Each support leg of a towable machine steps down from a square tube of 80 × 80 × 5 mm to one of 70 × 70 × 5 mm on the same axis, and this part makes the step. The foot's pin lies 318 mm beyond the joint; the leg slopes 27° down and the foot pushes up with as much as 12 kN. Mud and spray must not get into the larger tube at the step. With four legs to a machine, 80 are needed a year.

The two tubes can't pass force straight from wall to wall: the small one ends 35 mm from the axis, exactly where the wall of the large one begins. The wall centrelines are 5 mm apart, and the plate between them must bend.

The foot's moment at the joint is 12 kN × 0.318 × cos 27° = 3.4 kN m. In the small tube that is 129 MPa, or 646 N per millimetre of wall. Over the 5 mm step it bends the plate with 3,230 N mm per millimetre. At 12 mm thick that makes 135 MPa; at 8 mm it would be 303 MPa, too near the yield of S355.

So it is a laser-cut square, 80 × 80 × 12 mm, with 10 mm corners that follow the larger tube. It has no holes, and so closes that end of the tube when welded all round.

The model, in OpenSCAD:

```openscad
// Leg plate. Closes the leg's tube; the slimmer end of the leg is welded onto it.

$fn = 96;

leg_tube = [80, 80, 5];
leg_plate_t = 12;

radius = 2 * leg_tube[2];

linear_extrude(leg_plate_t)
    offset(r = radius)
        square([leg_tube[0] - 2 * radius, leg_tube[1] - 2 * radius], center = true);
```
